On each motor of a small drone, a nut with an 8 mm end face clamps a moulded plastic propeller hub with about 500 N. This part goes between them and keeps the nut from sinking into the plastic. The hub's top is flat, 12.3 mm across, with a 5.03 mm bore; a 5 mm threaded stud stands 7.2 mm above it, and the nut needs at least 5 mm of that. Volume is 40,000 a year, and every gram spins.

Pressed straight on the hub, the nut's narrow ring would bear with 500 N / 30.4 mm² = 16.4 MPa, enough to creep into plastic over time. A 12 mm washer spreads this over 91 mm², or 5.5 MPa, and stays inside the hub's edge.

I stamp it from 5052-H32 aluminium sheet. It is light, and one stroke of a compound die pierces and blanks it, so hole and rim stay concentric. Turning would cost more for a plain ring.

At 1.5 mm thick it leaves 5.7 mm of stud for the nut. The bore is 5.3 mm, which slips over the thread with 0.15 mm to spare all round; the propeller centres on the shank, not on this part.

CAD program (OpenSCAD, mm):

```openscad
// Prop washer.

$fn = 96;

washer_d = 12;
washer_bore = 5.3;
washer_t = 1.5;

eps = 0.01;

module washer() {
    difference() {
        cylinder(d = washer_d, h = washer_t);
        translate([0, 0, -eps])
            cylinder(d = washer_bore, h = washer_t + 2 * eps);
    }
}

washer();
```
